We need the left wall of a benchtop robot's base, 600 a year, for dry indoor use. Measure x inward from its outer face, y back from the machine's front, z up from the bench. It runs from y 115 to 683.5.

- Deck, 10 mm thick: top at z 155, edge at x 30.2, M5 threads at x 38, y 160, 320, 480 and 640.
- Pan: top at z 16.9. M5 screws at x 16 hold it at y 310 and 490, and the feet at y 140 and 655.
- Tray, 1.5 mm sheet: slides in from the rear, underside at z 23.9, edge at x 4.5.
- Column outside: M8 screws at y 574 and 626, z 50 and 120; 6 mm dowels between them at z 85. It brings 60 N sideways at z 445.
- Cable grommet, 38 × 40, at y 600, z 86.
- Rear cover: M4 at x 16, z 20.4 and x 36, z 141.5.
- Air regulator: 12 mm outlet at y 662, z 100; M3 screws 14 either side.

Deck, pan and tray all run along this wall, so one constant section can serve them. I extrude it in 6063-T6, saw it to 568.5 mm and anodise it.

The section is a channel with a 4 mm wall. A 7 mm ledge carries the deck, and a 7 mm lower flange takes the M5 threads of pan and feet. The same thickness leaves 1.5 mm of metal on each side of the M4 threads in the rear end. A small rib above the lower flange forms a 2.2 mm groove, in which the 1.5 mm tray slides freely.

The column's 60 N acts 395 mm above the lower bolts: 23.7 N m. Over the 70 mm between the bolt rows that is 339 N, or about 170 N on each upper M8 screw.

The cable window and the holes for column and regulator are milled, and the remaining holes drilled in a jig. A T-slot, 7 mm wide, runs along the top.

The model, in build123d:

```python
"""Left side."""

from build123d import *

EX, EY, EZ = Vector(1, 0, 0), Vector(0, 1, 0), Vector(0, 0, 1)
CUT = Mode.SUBTRACT
PITCH = {3: 0.5, 4: 0.7, 5: 0.8, 6: 1, 8: 1.25}  # ISO metric coarse
CLEARANCE = {3: 3.4, 4: 4.5, 5: 5.5, 6: 6.6, 8: 9, 16: 16.2}  # ISO 273 medium up to M8; M16 is closer
DOWEL_FIT = 0.02  # an m6 dowel's hole is reamed so much under size where it is pressed in, and over size where it slips in
SHEET = 1.52
THICK = 1.9
HALF_WIDTH, DEPTH = 350, 685
FOOT_HEIGHT = 15
PAN_TOP = FOOT_HEIGHT + THICK
DECK_Z, DECK_THICK, DECK_FRONT, DECK_REAR = 155, 10, 115, DEPTH - SHEET
SIDE_WALL, SIDE_TOP, SIDE_LEDGE, SIDE_FLANGE = 4, 30, 45, 7
SLOT_INSET, SLOT_NECK, SLOT_ROOM = 15.5, (7, 2), (11, 5)
LEDGE_Z = DECK_Z - DECK_THICK - SIDE_FLANGE
DECK_SCREW_INSET, DECK_SCREW_Y = 38, (160, 320, 480, 640)
PAN_SCREW_INSET, PAN_SCREW_Y, FOOT_Y = 16, (310, 490), (140, 655)
REAR_SCREWS = ((PAN_SCREW_INSET, PAN_TOP + SIDE_FLANGE / 2), (36, LEDGE_Z + SIDE_FLANGE / 2))  # inset and height
TRAY_Z = PAN_TOP + SIDE_FLANGE
TRAY_SLOT = 2.2
TRAY_RIB = (4, 2)
COLUMN_WEBS = (574, 626)
COLUMN_BOLT_Z = (50, 120)
COLUMN_DOWEL_Z = 85
DUCT_Y, DUCT_WINDOW, DUCT_RADIUS, DUCT_Z = 600, (38, 40), 7, 86  # the cables' way from the base up the columns
REGULATOR, REGULATOR_SCREWS = Vector(-HALF_WIDTH, 662, 100), (-14, 14)


def seats(points, way):
    """A place at each point, with its z along way."""
    return [Plane(Vector(p), z_dir=way).location for p in points]


def post(points, way, d, length, mode=Mode.ADD):
    """A cylinder from each point along way."""
    with Locations(*seats(points, way)):
        Cylinder(d / 2, length, align=(Align.CENTER, Align.CENTER, Align.MIN), mode=mode)


def drilled(points, way, d, depth):
    post(points, -way, d, depth, CUT)


def reamed(points, way, d, depth):
    post(points, -way, d, depth, CUT)


def tapped(points, way, m, depth, through=False, pitch=None):
    """A thread; a blind one has two pitches of its core hole beyond it."""
    pitch = pitch or PITCH[m]
    post(points, -way, m, depth, CUT)
    if not through:
        post(points, -way, round(m - pitch, 1), depth + 2 * pitch, CUT)


def opening(plane, middles, size, radius, depth):
    """Rounded windows, cut behind the plane."""
    with BuildSketch(plane) as outline:
        with Locations(*middles):
            RectangleRounded(*size, radius)
    extrude(outline.sketch, amount=-depth, mode=CUT)


def outline(plane, corners):
    """A polygon; a corner with a third number is rounded by it."""
    area = sum(a[0] * b[1] - a[1] * b[0] for a, b in zip(corners, [*corners[1:], corners[0]]))
    with BuildSketch(plane) as shape:
        Polygon(*[c[:2] for c in corners][:: 1 if area > 0 else -1], align=None)
        for corner in corners:
            if len(corner) > 2:
                fillet(shape.vertices().sort_by_distance((*corner[:2], 0))[0], corner[2])
    return shape.sketch


def symmetric(half):
    """The corners of a polygon from those of its right half."""
    return [*half, *[(-c[0], *c[1:]) for c in half[::-1]]]


def side_bar(side):
    """The side extrusion, with its outer face on x = 0: a channel with a T-slot on top, a ledge for the deck and a groove for the tray."""
    (neck, lip), (room, deep) = SLOT_NECK, SLOT_ROOM
    slot = [(SLOT_INSET + u, DECK_Z - v) for u, v in symmetric([(neck / 2, 0), (neck / 2, lip), (room / 2, lip), (room / 2, lip + deep)])]
    tip, (under, over) = SIDE_WALL + TRAY_RIB[0], (TRAY_Z + TRAY_SLOT, TRAY_Z + TRAY_SLOT + TRAY_RIB[1])
    groove = [(SIDE_WALL, TRAY_Z), (SIDE_WALL, under), (tip, under), (tip, over), (SIDE_WALL, over, 2)]
    corners = [(0, PAN_TOP), (SIDE_TOP, PAN_TOP), (SIDE_TOP, TRAY_Z), *groove, (SIDE_WALL, LEDGE_Z, 2), (SIDE_LEDGE, LEDGE_Z),
               (SIDE_LEDGE, DECK_Z - DECK_THICK), (SIDE_TOP, DECK_Z - DECK_THICK), (SIDE_TOP, DECK_Z), *slot, (0, DECK_Z, 1.5)]
    with BuildPart() as bar:
        extrude(outline(Plane.XZ.offset(-DECK_REAR), [(-side * c[0], *c[1:]) for c in corners]), amount=DECK_REAR - DECK_FRONT, dir=-EY)
    return bar.part


side = -1

out = side * EX
with BuildPart() as profile:
    add(side_bar(side))
    opening(Plane((0, DUCT_Y, DUCT_Z), x_dir=EY, z_dir=out), [(0, 0)], DUCT_WINDOW, DUCT_RADIUS, SIDE_WALL)  # cables to the column
    drilled([(0, y, z) for y in COLUMN_WEBS for z in COLUMN_BOLT_Z], out, CLEARANCE[8], SIDE_WALL)
    reamed([(0, y, COLUMN_DOWEL_Z) for y in COLUMN_WEBS], out, 6 + DOWEL_FIT, SIDE_WALL)
    drilled([(-side * DECK_SCREW_INSET, y, LEDGE_Z) for y in DECK_SCREW_Y], -EZ, CLEARANCE[5], SIDE_FLANGE)
    tapped([(-side * PAN_SCREW_INSET, y, PAN_TOP) for y in PAN_SCREW_Y + FOOT_Y], -EZ, 5, SIDE_FLANGE, through=True)
    tapped([(-side * inset, DECK_REAR, z) for inset, z in REAR_SCREWS], EY, 4, 10)
    if side < 0:  # the filter-regulator and its outlet
        drilled([(0, REGULATOR.Y, REGULATOR.Z)], out, 13, SIDE_WALL)
        tapped([(0, REGULATOR.Y + y, REGULATOR.Z) for y in REGULATOR_SCREWS], out, 3, SIDE_WALL, through=True)

result = profile.part
```
